We need 120,000 supply terminals a year for a three-pole changeover switch, 400 A each. Take the shaft's axis as datum. The M10 lug's bolt is 69 mm below it and 31 mm to one side; the same part, turned over, must serve the other side. A sprung blade pair, 90 × 20 mm, is centred on the axis and swings from level to 45° down, where its end must grip the terminal. The blades rest 3 mm apart and want to be held 4 mm apart. When they are level, keep 10 mm of air. The housing's bottom wall runs from 39.5 to 48.5 below the axis and is moulded round the part, split at one of its faces. A cable can pull down with 578 N, and fitting a lug can push up. An insulating boss of 8 mm radius stands 37 directly below the axis. Stay within 47 mm to the side.

A straight copper bar, 26 × 4 mm, gives 104 mm² at the pad and the thickness that the blades want. It is stamped, and since both faces carry the same bevel, turning it over gives the other side.

Two small features in the outline hold it lengthwise. A lug 6 long and 5 wide sits just inside the housing wall and takes the pull: 578 N over 5 × 4 mm is 29 MPa in shear. It ends 12 mm from the centre plane, 4 mm clear of the boss. A 3 mm step just outside the wall takes the push. Between them the bar is 23 mm wide, so the current density rises to 4.3 A/mm² over a short length.

The upper end slopes from 21 to 30 mm below the axis, which leaves 12.9 mm to level blades once the corner is rounded. Its bevels thin the edge to 1.2 mm, so it enters the 3 mm gap freely.

The part in FreeCAD (millimetres):

```python
"""Throw terminal."""

import FreeCAD as App
import Part
from FreeCAD import Vector
from math import radians, sin, tan

BAR_T, BAR_W, BAR_TIP, BOLT_HOLE, BOLT_EDGE, ROW = 4, 26, 82, 10.5, 13, 31
TONGUE_TIP, TONGUE_HEEL, STEP = 21, 30, 3
BEVEL, BEVEL_ANGLE = 1.4, 25  # catches blades that stand 0.9 off centre
KEY_AT, KEY_W, KEY_L, STEP_AT = 38, 5, 6, 49  # a throw terminal's lug lies inside the wall and its step outside


def outline(corners):
    """The face inside corners (x, y, radius)."""
    points = [Vector(x, y, 0) for x, y, r in corners]
    arcs = []
    for i, (x, y, r) in enumerate(corners):
        p = points[i]
        back = (points[i - 1] - p).normalize()
        ahead = (points[(i + 1) % len(points)] - p).normalize()
        half = back.getAngle(ahead) / 2
        reach = r / tan(half)
        middle = p + (back + ahead).normalize() * (r / sin(half) - r)
        arcs.append((p + back * reach, middle, p + ahead * reach))
    sides = []
    for i, (start, middle, end) in enumerate(arcs):
        sides.append(Part.Arc(start, middle, end).toShape())
        sides.append(Part.LineSegment(end, arcs[(i + 1) % len(arcs)][0]).toShape())
    return Part.Face(Part.Wire(sides))


def run_out(edge):
    a, b = [Vector(x, y, 0) for x, y in edge]
    past = (b - a).normalize() * BAR_T
    return a - past, b + past


def bevel_tongue(bar, edge):
    """The lead-in on both faces of a tongue; the metal lies left of the edge."""
    a, b = run_out(edge)
    along = (b - a).normalize()
    inward = Vector(-along.y, along.x, 0)
    for face, way in ((0, 1), (BAR_T, -1)):
        corner = a + Vector(0, 0, face)
        wedge = Part.Face(Part.makePolygon([
            corner,
            corner + inward * (BEVEL / tan(radians(BEVEL_ANGLE))),
            corner + Vector(0, 0, way * BEVEL),
            corner,
        ]))
        bar = bar.cut(wedge.extrude(b - a))
    return bar


INNER, OUTER = ROW - BAR_W / 2, ROW + BAR_W / 2
THROW_BAR = [(INNER, -BAR_TIP, 2), (OUTER, -BAR_TIP, 2), (OUTER, -STEP_AT, 1), (OUTER - STEP, -STEP_AT, 1),
             (OUTER - STEP, -TONGUE_HEEL, 3), (INNER, -TONGUE_TIP, 4),
             (INNER, KEY_W / 2 - KEY_AT, 1), (INNER - KEY_L, KEY_W / 2 - KEY_AT, 1), (INNER - KEY_L, -KEY_W / 2 - KEY_AT, 1), (INNER, -KEY_W / 2 - KEY_AT, 1)]
THROW_EDGES = [((OUTER - STEP, -TONGUE_HEEL), (INNER, -TONGUE_TIP))]
THROW_HOLES = [(ROW, BOLT_EDGE - BAR_TIP, BOLT_HOLE)]

bar = outline(THROW_BAR).extrude(Vector(0, 0, BAR_T))
for x, y, d in THROW_HOLES:
    bar = bar.cut(Part.makeCylinder(d / 2, BAR_T, Vector(x, y, 0)))
for edge in THROW_EDGES:
    bar = bevel_tongue(bar, edge)

result = bar
Part.show(result)
```
